- Function: second-stage pinion of a servo, with its wheel fixed to it. Both turn together at about 1,300 rpm, greased.
- Datum: top face of the lower bush, on the pinion's axis.
- Bushes: bore 2.0 mm, each 1.8 mm long. The lower one ends at 0, the upper one starts at 6.5 mm. Both holes are closed at the far end.
- Mate: 49 teeth, module 0.3, 20°, profile shift −0.45, axis 9.0 mm away, width from 3.8 to 6.2 mm. Reduction 49:11.
- Its own wheel needs a seat between 0.1 and 3.5 mm.
- Stall load: 0.24 N m, or 144 N at the teeth. The gear must not tilt under it.
- Quantity: 30,000 a year.

With 11 teeth of module 0.3 the root circle is only 2.82 mm. A bore for a 2.5 mm pin would leave about 0.15 mm of steel, so this pinion is cut solid with its own spindle and runs in the two bushes. A bearing at each end also keeps it from tilting.

The journals are Ø1.985, with 0.015 mm of play, and 1.65 mm long, so they stop short of the closed ends. The toothed part is 6.35 mm long and has 0.15 mm of end float.

Eleven teeth at 20° would be undercut below a profile shift of about 0.35. The shift of +0.45 avoids that and matches the mate's.

Up to 3.5 mm the teeth are ground down to Ø3.7 as the wheel's seat. The 2.85 mm of full teeth above it cover the mate's whole width. The steel is 16MnCr5, case-hardened, and journals and seat are ground in one holding so that they run true to each other.

The part in CadQuery (millimetres):

```python
"""Second pinion."""

from math import acos, cos, pi, radians, sin, tan
import cadquery as cq


class Gear:
    """An involute spur gear; its addendum is in modules."""

    def __init__(self, module, teeth, shift, backlash, addendum=1.0, pressure_angle=20):
        self.module = module
        self.teeth = teeth
        self.shift = shift
        self.backlash = backlash
        self.addendum = addendum
        self.pressure_angle = pressure_angle

    @property
    def pitch_r(self):
        return self.module * self.teeth / 2

    @property
    def tip_r(self):
        return self.pitch_r + self.module * (self.addendum + self.shift)

    @property
    def root_r(self):
        return self.pitch_r - self.module * (1.25 - self.shift)


SECOND_PINION = Gear(0.3, 11, 0.45, 0.015, 0.95)
BREAK = 0.2
SECOND_LENGTH = 6.35
SECOND_SEAT = 3.5
SPINDLE_BORE, SPINDLE_PLAY, SPINDLE_LENGTH = 2.0, 0.015, 1.65  # the second pinion is cut solid on its spindle, and runs in a bush at each end
SECOND_HUB = (3.7, 3.2)


def polar(r, angle):
    return r * cos(angle), r * sin(angle)


def teeth(gear):
    """An involute gear's section, with a tooth on +x and fully rounded roots."""
    slant = radians(gear.pressure_angle)
    base = gear.pitch_r * cos(slant)
    half_at_base = (gear.module * (pi / 2 + 2 * gear.shift * tan(slant)) - gear.backlash) / (2 * gear.pitch_r) + tan(slant) - slant
    foot = max(base, gear.root_r + gear.module * 0.25)
    flank = [(r, half_at_base - tan(acos(base / r)) + acos(base / r)) for r in (foot, 0.6 * foot + 0.4 * gear.tip_r, gear.tip_r)]
    step = 2 * pi / gear.teeth
    section = cq.Workplane("XY").moveTo(*polar(foot, -flank[0][1]))
    for middle in (k * step for k in range(gear.teeth)):
        rising, falling = [polar(r, middle - a) for r, a in flank], [polar(r, middle + a) for r, a in flank[::-1]]
        section = (
            section.threePointArc(rising[1], rising[2])
            .threePointArc(polar(gear.tip_r, middle), falling[0])
            .threePointArc(falling[1], falling[2])
            .threePointArc(polar(gear.root_r, middle + step / 2), polar(foot, middle + step - flank[0][1]))
        )
    return section.close()


def turned(points):
    """A solid of revolution about z, from the (radius, z) corners of its half section."""
    return cq.Workplane("XZ").polyline(points).close().revolve(360, (0, 0, 0), (0, 1, 0))


def pinion(gear, length, hub, seat_length):
    """A pinion whose teeth are ground down at the lower end as the wheel's seat."""
    seat_r = hub[0] / 2
    return teeth(gear).extrude(length).cut(
        turned([(seat_r - BREAK, 0), (seat_r, BREAK), (seat_r, seat_length), (gear.tip_r + 1, seat_length), (gear.tip_r + 1, 0)])
    )


spindle = (
    cq.Workplane("XY", origin=(0, 0, -SPINDLE_LENGTH))
    .circle((SPINDLE_BORE - SPINDLE_PLAY) / 2)
    .extrude(SECOND_LENGTH + 2 * SPINDLE_LENGTH)
    .faces("|Z")
    .edges()
    .chamfer(BREAK)
)

result = spindle.union(pinion(SECOND_PINION, SECOND_LENGTH, SECOND_HUB, SECOND_SEAT))
```
